Main right-hand wall of a sweeper's welded frame, inner face 247 mm from the centreline. Positions are (y, z) from nose and ground.

Welded to it: a front deck (top z = 295) and a cross member (y = 397), a chamber's walls at y = 520 and 800, and a wheel arch at z = 275 behind y = 803, with the wheel below. An upper deck rests at z = 615, with M5 screws 268 mm out at y = 570, 715, 865 and 1010. A rear panel's inner face is at y = 1056, M5 screws 282 mm out at z = 375 and 565.

Arms outside the plate swing about (495, 150), on a 32 mm boss, 13.8° down and 11.2° up. Through the plate they carry a 20 mm shaft at (660, 126), fitted from below, and a 62 mm motor at (466, 229).

M5 screws pass at (580, 430), (580, 580) and, at z = 60, y = 545, 595, 725 and 775. A 25 mm cable hole is at (784, 257). The front wheel pushes up 750 N at y = 397. 200 a year.

One sheet of 3 mm S235, laser-cut and bent, ties all these neighbours together and welds well. Two flanges bend outward, away from the chamber: the upper one carries the deck, the rear one the panel. Both have holes for M5 weld nuts, since 3 mm is thin for threads.

The shaft's way is a slot open at the bottom, so the shaft goes in from below. The motor's window leaves 4 mm to spare at both ends of its swing, but only 2 mm above the motor halfway, as the swing is an arc and the window is straight. Above it a strip 36 mm deep remains. If that strip alone took the 750 N, which act 89 mm ahead of its thinnest place, it would see 750 × 89 / 648 = 103 MPa, against a yield of 235.

Behind y = 803 the plate stops at z = 275, to leave the wheel free. Two windows of 100 × 200 mm take out 0.9 kg where the plate is deep. The boss gets a 32.3 mm hole.

CAD program (FreeCAD, mm):

```python
"""Right side plate."""

import math
import FreeCAD as App
import Part
from FreeCAD import Vector

UP = Vector(0, 0, 1)
LEFT = Vector(1, 0, 0)
RIGHT = Vector(-1, 0, 0)
REAR = Vector(0, 1, 0)
CLEAR = {3: 3.4, 4: 4.5, 5: 5.5, 6: 6.6, 8: 9}  # clearance holes, ISO 273 medium
WELD_NUTS = {4: (9, 3.5), 5: (10, 4), 6: (11, 5)}  # DIN 929: across flats, height; every thread over M3 in 3 mm sheet has one
NUT_HOLE = {d: d + 2.1 for d in WELD_NUTS}
SHEET, PLATE = 3, 5  # sheet thicknesses; bent to an inner radius of the thickness
LENGTH = 1060
PANEL_T = 4
SIDE_X = 247
FRAME_LOW = 50
FRAME_FRONT_Y = 385
FRAME_REAR_Y = 1050
SIDE_OUT = SIDE_X + SHEET
FRONT_DECK_Z = 295
UPPER_DECK_Z = 618
ARCH_Z = 275
TUNNEL_Y = 520
BULKHEAD_Y = 800
UPPER_HALF = 280
GROMMETS = {"Grommet 25": (21, 25, SHEET), "Grommet 20": (16, 20, SHEET), "Grommet 12": (9, 12, SHEET), "Long grommet 12": (9, 12, PLATE), "Deck plug": (0, 20, SHEET)}  # bore, hole, sheet
BATTERY_WAY = (784, 257)
SKIRT_SCREW_Z = 60
ROLLER = (660, 126)
ROLLER_PIVOT = (495, 150)
ROLLER_DROP, ROLLER_LIFT = 13.8, 11.2  # 39 down, for a broom worn to 180, and 32 up; at work the roller lies on the ground by its weight, about 55 N, and floats
BELT_SPAN = 219.6
BELT_RISE = 28
ROLLER_MOTOR = (ROLLER[0] - BELT_SPAN * math.cos(math.radians(BELT_RISE)), ROLLER[1] + BELT_SPAN * math.sin(math.radians(BELT_RISE)))
ROLLER_MOTOR_D = 62
POWER_PANEL_Y = 560


def outline(points):
    """A flat face; a third number rounds that corner."""
    corners = [Vector(p[0], p[1], 0) for p in points]
    runs, arcs = [], []
    for i, p in enumerate(points):
        corner = corners[i]
        start = end = corner
        if len(p) > 2:
            r = p[2]
            a = (corners[i - 1] - corner).normalize()
            b = (corners[(i + 1) % len(corners)] - corner).normalize()
            half = a.getAngle(b) / 2
            start = corner + a * (r / math.tan(half))
            end = corner + b * (r / math.tan(half))
            middle = corner + (a + b).normalize() * (r / math.sin(half) - r)
            arcs.append((i, Part.Arc(start, middle, end).toShape()))
        runs.append((start, end))
    arcs = dict(arcs)
    edges = []
    for i, (start, end) in enumerate(runs):
        if i in arcs:
            edges.append(arcs[i])
        edges.append(Part.LineSegment(end, runs[(i + 1) % len(runs)][0]).toShape())
    return Part.Face(Part.Wire(edges))


def panel(u0, u1, v0, v1, r):
    return outline([(u0, v0, r), (u1, v0, r), (u1, v1, r), (u0, v1, r)])


def link(a, b, r):
    """Two equal circles and the tangents between them."""
    way = (b - a).normalize() * r
    side = Vector(-way.y, way.x, 0)
    return Part.Face(Part.Wire([
        Part.Arc(a + side, a - way, a - side).toShape(),
        Part.LineSegment(a - side, b - side).toShape(),
        Part.Arc(b - side, b + way, b + side).toShape(),
        Part.LineSegment(b + side, a + side).toShape(),
    ]))


def folded(end, face, foot, t):
    """The section of a flange, bent outwards from the side plate."""
    return outline([(end, face), (SIDE_X, face, 2 * t), (SIDE_X, foot),
                    (SIDE_X + t, foot), (SIDE_X + t, face - t, t), (end, face - t)])


def prism(axis, face, start, end):
    """Extrudes a face, drawn in the two other coordinates, from start to end along x, y or z."""
    way, turn = {
        "x": (LEFT, App.Rotation(Vector(1, 1, 1), 120)),
        "y": (REAR, App.Rotation(Vector(1, 0, 0), 90)),
        "z": (UP, App.Rotation()),
    }[axis]
    face.Placement = App.Placement(way * start, turn)
    return face.extrude(way * (end - start))


def holes(seats, up, d, depth=12):
    """A hole under each seat."""
    return [Part.makeCylinder(d / 2, depth, seat, up * -1) for seat in seats]


SIDE_SKIRT_HOLES = (-115, -65, 65, 115)
SIDE_SKIRT_SEATS = [Vector(SIDE_X, (TUNNEL_Y + BULKHEAD_Y) / 2 + u, SKIRT_SCREW_Z) for u in SIDE_SKIRT_HOLES]  # inside the plates: the roller's arms swing down outside
FLANK_SEATS = [Vector(282, LENGTH, z) for z in (375, 565)]
POWER_PANEL_SEATS = [Vector(SIDE_OUT, POWER_PANEL_Y + 20, z) for z in (430, 580)]
UPPER_DECK_SEATS = [Vector(268, y, UPPER_DECK_Z) for y in (570, 715, 865, 1010)]


def swung(point, angle):
    """A point (y, z) of the roller's arms when they are raised by angle."""
    pivot = Vector(*ROLLER_PIVOT, 0)
    return pivot + App.Rotation(Vector(0, 0, 1), angle).multVec(Vector(*point, 0) - pivot)


def side_plate():
    top, rear = UPPER_DECK_Z - SHEET, LENGTH - PANEL_T
    edge, back = top - 2 * SHEET, BULKHEAD_Y + SHEET
    shape = outline([(FRAME_FRONT_Y, 190, 10), (465, 120, 10), (TUNNEL_Y - 8, 120, 6), (TUNNEL_Y - 8, FRAME_LOW), (back, FRAME_LOW), (back, ARCH_Z), (FRAME_REAR_Y, ARCH_Z),
                     (FRAME_REAR_Y, edge), (550, edge), (550, 348, 10), (507, FRONT_DECK_Z + 10, 10), (FRAME_FRONT_Y, FRONT_DECK_Z + 10)])
    plate = prism("x", shape, SIDE_X, SIDE_OUT)
    upper_flange = prism("y", folded(UPPER_HALF, top, edge - 10, SHEET), 550, 1030)
    rear_flange = prism("z", folded(300, rear, FRAME_REAR_Y - 10, SHEET), 350, 590)
    plate = plate.fuse([upper_flange, rear_flange]).removeSplitter()

    y = ROLLER[0]
    low, high = swung(ROLLER, -ROLLER_DROP), swung(ROLLER, ROLLER_LIFT)
    shaft_way = outline([(low.x - 14, 0), (low.x - 14, low.y), (y - 13, high.y + 15, 12), (y + 15, high.y + 15, 12), (y + 15, 0)])
    motor_way = link(swung(ROLLER_MOTOR, -ROLLER_DROP), swung(ROLLER_MOTOR, ROLLER_LIFT), ROLLER_MOTOR_D / 2 + 4)
    windows = (panel(775, 875, 370, 570, 20), panel(910, 1010, 370, 570, 20), shaft_way, motor_way)
    cuts = [prism("x", window, SIDE_X, SIDE_OUT) for window in windows]
    cuts += holes([Vector(SIDE_OUT, *BATTERY_WAY)], LEFT, GROMMETS["Grommet 25"][1])
    cuts += holes([Vector(SIDE_OUT, *ROLLER_PIVOT)], LEFT, 32.3)
    cuts += holes(POWER_PANEL_SEATS, LEFT, CLEAR[5])
    cuts += holes(SIDE_SKIRT_SEATS, RIGHT, CLEAR[5])
    cuts += holes(UPPER_DECK_SEATS, UP, NUT_HOLE[5])
    cuts += holes(FLANK_SEATS, REAR, NUT_HOLE[5])
    return plate.cut(cuts).removeSplitter()


result = side_plate().mirror(Vector(0, 0, 0), Vector(1, 0, 0))
Part.show(result)
```
